Two coil springs balance the head of an animatronic elephant. This part is their rear anchorage, on the moving neck frame.

- Datum: the figure's middle plane. The springs pull forward at 100 mm to each side of it.
- Each spring ends in a hook of 5 mm wire that must not wander sideways as the head nods.
- Pull: 580 N per spring at rest, 730 N with the head down.
- Support: one upright steel plate, 8 mm thick, with its faces 2.6 and 10.6 mm to the right of the middle plane. The part passes through it, and nothing else holds it.
- The hooks are put on and taken off by hand during service.
- Damp air, no direct rain.
- Quantity: 24 a year.

The plate is off centre, so the left spring has the longer arm: 100 + 2.6 = 102.6 mm. At 730 N that makes 75 N m. A 20 mm round bar has a section modulus of 785 mm³ and sees 95 MPa. I choose S355, which leaves plenty for a jerk on the head and welds to the plate.

Each hook sits in a turned groove 6 mm wide and 17 mm in diameter, so the 5 mm wire drops in with 1 mm of play and can't wander. The grooves are 200 mm apart. They weaken nothing that matters, because the bending there is almost nil.

Past each groove 20 mm of full diameter remains as a shoulder, which makes the bar 246 mm long. The ends have 1 mm chamfers. Bar stock of the finished diameter leaves only the grooves and ends to turn.

The model, in CadQuery:

```python
"""Spring bar. It lies along z, from its right end at z = 0 to its left end; the figure's middle plane is at z = 123."""

import cadquery as cq

SPRING_Y = 100
SPRING_BAR_D = 20
SPRING_GROOVE = 17

steps = [(SPRING_BAR_D, 20), (SPRING_GROOVE, 6), (SPRING_BAR_D, 2 * SPRING_Y - 6), (SPRING_GROOVE, 6), (SPRING_BAR_D, 20)]
edge = 1

part = cq.Workplane("XY")
z = 0
for d, length in steps:
    part = part.union(cq.Workplane("XY", origin=(0, 0, z)).circle(d / 2).extrude(length))
    z += length

result = part.faces("<Z or >Z").edges().chamfer(edge)
```
